- Clamps a print head at any height on a slotted steel plate. The user turns two M4 screws from the front; this part takes them behind the plate.
- The slots are upright, 9.5 mm wide and 46 mm apart. One screw sits 9 mm higher than the other.
- The screws reach 4.2 mm beyond the plate's back.
- A fixed beam lies 6 mm behind the lowest 30 mm of the plate, and this part comes down in front of it at the lowest settings. Higher up the plate's back is open, but the user should need no tool there.
- The part must follow the head up and down with the screws loose.
- Load: 100 N down on the head, up to 70 mm in front of the plate, held by friction. At the lowest setting the screws are on average 23 mm above the lowest point where head and plate touch.
- One in a machine, 400 a year; ink and alcohol about.

Two loose nuts would turn with their screws, and the user would have to hold them with a spanner from behind, at the lowest settings in a 6 mm gap. One bar with both threads cannot turn, as each screw stops it from following the other.

The holes are √(46² + 9²) = 46.9 mm apart. The bar is 14 mm wide with round ends, so it laps the plate by at least 2.25 mm on each side of a slot.

At 4.76 mm it uses all 4.2 mm of the screws and leaves 1.2 mm to the beam. At a friction of 0.15, one face needs 670 N of clamping to hold 100 N, or about 335 N a screw, plus some 150 N each against the head's tipping at its lowest setting. M4 threads in steel give that easily.

Stainless 304 suits the ink and alcohol. The screws are stainless too and are turned at each change of height, so dry threads could gall and seize: they get a little anti-seize paste, kept off the clamped faces. A laser cuts the outline from plate; both holes are then drilled and tapped.

The part in FreeCAD (millimetres):

```python
"""Nut bar."""

from math import hypot

import FreeCAD as App
import Part
from FreeCAD import Vector

BAR = 4.76
SLOT_X = 23
KEY_LOW = 108
KEY_HIGH = 117
NUT_SPAN = hypot(2 * SLOT_X, KEY_HIGH - KEY_LOW)


def nut_bar_outline():
    x, r = NUT_SPAN / 2, 14 / 2
    edges = [
        Part.LineSegment(Vector(-x, -r, 0), Vector(x, -r, 0)).toShape(),
        Part.Arc(Vector(x, -r, 0), Vector(x + r, 0, 0), Vector(x, r, 0)).toShape(),
        Part.LineSegment(Vector(x, r, 0), Vector(-x, r, 0)).toShape(),
        Part.Arc(Vector(-x, r, 0), Vector(-x - r, 0, 0), Vector(-x, -r, 0)).toShape(),
    ]
    return Part.Face(Part.Wire(edges))


bar = nut_bar_outline().extrude(Vector(0, 0, BAR))
for k in (-1, 1):
    bar = bar.cut(Part.makeCylinder(4 / 2, BAR, Vector(k * NUT_SPAN / 2, 0, 0)))

result = bar
Part.show(result)
```
